We need a short open socket that holds a 12 mm marker rod, at four places on a forestry crawler: on the front end of each bumper tube and on the outer face of each of the two upright horns at the front of the top cover. The rod lies horizontally and pushes in by hand.

The socket stands square on flat painted-steel faces 4.8 mm thick. On the bumper the face is a 47 mm disc, with the socket in its middle. On the horn the socket's axis is only 12 mm from the nearest edge of the plate. It may stand out 40 mm at most. A branch that catches the rod can put 30 N·m on the socket's root. Mud and rain get in, so water must be able to run out. We build ten machines a year, so 40 sockets.

The horn decides the outside diameter. With 12 mm from axis to edge, nothing over 24 mm fits, so I take 22 mm tube, which leaves 1 mm of plate at the tightest point. A 4 mm wall leaves a 14 mm bore, so a 12 mm rod goes in with 2 mm of room even when there is paint and dirt inside.

The root sees 30 N·m. The tube's section modulus is about 870 mm³, so the stress is 34 MPa. Plain S235 is ample and welds to the faces without preheating. On the horn a 4 mm fillet has no seat where the plate ends 1 mm from the tube, so the weld stops there for about 75° of the round. What remains has a section modulus of about 550 mm³ and sees 55 MPa, which still holds.

The length is 30 mm, a little over twice the bore, which guides the rod and stays inside the 40 mm allowed. Both ends are square saw cuts. The outer end stays open for the rod.

A plain tube misses two needs. Nothing holds the rod: it lies level with 2 mm of room, and shakes out as the crawler drives. And the face closes the inner end, so water stands in the bore whenever the machine tips the mouth upward. So the underside has an M6 thread, 10 mm from the mouth, for a thumb screw that clamps the rod, and a 6 mm drain hole, centred 8 mm from the root. The drain leaves a section modulus of about 640 mm³, so the stress there is 47 MPa, and S235 still does. The thread lies farther out and takes no more.

The screw is M6 × 12 with a 24 mm knurled head, which stays within 32 mm of the face. On the bumper the lift linkage passes both sides of the socket as it rises, so the screw comes from below and has no wings. Finger-tight at 0.5 N·m, it presses with 0.5 / (0.2 × 0.006) = 420 N. With a friction of 0.15 above and below, the rod takes 125 N to pull out, 14 times the weight of a metre of 12 mm steel.

One thing stays open. A rod on the bumper points inward over the lift links, which strike it once they rise about 14° above level. On the left, a rod that reaches more than about 170 mm from the face also runs into the hoses that hang in front of the crawler, even with the links down. The socket's place and its square stand leave me no way round that, so the lead engineer has to choose: either the driver draws these two rods before lifting and the left one is kept shorter than that, or their sockets move.

There is nothing to turn: cut to length, drill, tap, deburr, weld with both holes straight down, and paint with the frame, with a screw in the thread to keep it clean. With both holes in the underside, one socket suits both sides of the machine.

The model, in FreeCAD:

```python
"""Tube stub."""

import FreeCAD as App
import Part
from FreeCAD import Vector

STUB = (22, 4)
HOLE_D, DRAIN_Z, SCREW_Z = 6, 8, 20  # in the underside, counted from the root: the drain, and the clamping screw's M6 thread


def make_tube_stub():
    """Its root stands on z = 0; it is welded on with -y downward."""
    piece = Part.makeCylinder(STUB[0] / 2, 30)
    bore = Part.makeCylinder(STUB[0] / 2 - STUB[1], 30)
    holes = [Part.makeCylinder(HOLE_D / 2, STUB[0], Vector(0, 0, z), Vector(0, -1, 0)) for z in (DRAIN_Z, SCREW_Z)]
    return piece.cut(bore).cut(holes)


result = make_tube_stub()
Part.show(result)
```
